Wheel rim for a light indoor robot, 40 wanted each year. Positions are from the wheel's mid-plane, outward positive.

The axle has a knurled steel seat of 4.58 mm from -8 to +1 mm, with a 6 mm shoulder behind it. Its end has an M2.5 thread for a screw with a head 4.5 mm wide and 2.5 mm high, on a washer 6 mm wide and 0.5 mm thick. Screw heads on the gearbox behind reach to -9 mm.

The tyre is soft rubber with a free bore of 58.8 mm. It is 11.6 mm wide across its beads, and its side walls begin at 63.2 mm diameter. It goes on by hand and must not creep or roll off.

Drive torque is 0.158 N m at most, in both directions, and a knock gives 30 N at the tread.

Forty a year does not pay for a mould, so the rim is sintered in PA12, and the bore is reamed to 4.5 mm in a jig that centres on the tyre's seat. That keeps tread and axle concentric in spite of the print's tolerance.

The seat is 60 mm, which stretches the tyre by 0.6 mm on the radius so that it grips. Flanges 1.2 mm wide and 63 mm in diameter stand 11.6 mm apart and hold the beads sideways.

The hub is 10 mm in diameter and runs from -8 to +4 mm. It presses on the knurl over 9 mm and stops at the shoulder. A 6.6 mm recess ends level with the axle, so the washer rests on steel and overlaps the nylon only to retain it. The screw's head finishes flush with the hub.

Six spokes, 7 mm wide and 5 mm thick, are each slotted into two legs of 2.3 mm.

The part in CadQuery (millimetres):

```python
"""Rim."""

import cadquery as cq

RIM_D = 63
RIM_W = 14
RIM_FLANGE = 1.2
RIM_SEAT_D = 60
RIM_MOUTH_D = 58
RIM_WAIST_D = 55
SPOKES = 6
SPOKE_W = 7
SPOKE_SLOT = 2.4
SPOKE_T = 5
WHEEL_HUB_D = 10
WHEEL_HUB_OUT = 4
WHEEL_HUB_IN = 8
WHEEL_BORE = 4.5  # reamed right through
WHEEL_BORE_END = 1  # where the washer lies on the axle's end
WHEEL_RECESS_D = 6.6
EDGE = 0.3  # lead-in at the bore's inner end

side = [(RIM_WAIST_D / 2, SPOKE_T / 2), (RIM_MOUTH_D / 2, RIM_W / 2), (RIM_D / 2, RIM_W / 2), (RIM_D / 2, RIM_W / 2 - RIM_FLANGE), (RIM_SEAT_D / 2, RIM_W / 2 - RIM_FLANGE)]
reach = RIM_WAIST_D / 2 + 0.5

outline = [(r, -z) for r, z in side] + side[::-1]
section = cq.Sketch().polygon(outline + outline[:1]).vertices(">Y or <Y").fillet(0.5)
rim = cq.Workplane("XZ").placeSketch(section).revolve(360, (0, 0, 0), (0, 1, 0))

# twin spokes
bar = cq.Workplane("XY").box(2 * reach, SPOKE_W, SPOKE_T)
star = bar
for i in range(1, SPOKES // 2):
    star = star.union(bar.rotate((0, 0, 0), (0, 0, 1), i * 360 / SPOKES))
star = (
    star.edges("|Z")
    .edges(cq.selectors.BoxSelector((-reach / 2, -reach / 2, -SPOKE_T), (reach / 2, reach / 2, SPOKE_T)))
    .fillet(2)
)
slots = (
    cq.Workplane("XY")
    .polarArray((reach + SPOKE_W) / 2 - 0.5, 0, 360, SPOKES)
    .slot2D(reach - SPOKE_W - 1, SPOKE_SLOT)
    .extrude(SPOKE_T, both=True)
)
star = star.cut(slots)

hub = (
    cq.Workplane("XY", origin=(0, 0, -WHEEL_HUB_IN))
    .circle(WHEEL_HUB_D / 2)
    .extrude(WHEEL_HUB_IN + WHEEL_HUB_OUT)
    .faces(">Z")
    .edges()
    .fillet(1)
)

# recess for the screw and its washer
recess = (
    cq.Workplane("XY", origin=(0, 0, WHEEL_BORE_END))
    .circle(WHEEL_RECESS_D / 2)
    .extrude(WHEEL_HUB_OUT - WHEEL_BORE_END)
)
# pressed on the axle's knurl
bore = cq.Workplane("XY").circle(WHEEL_BORE / 2).extrude(WHEEL_HUB_IN, both=True)

rim = rim.union(star).union(hub).cut(recess).cut(bore)
rim = rim.faces("<Z").edges(cq.selectors.RadiusNthSelector(0)).chamfer(EDGE)

result = rim
```
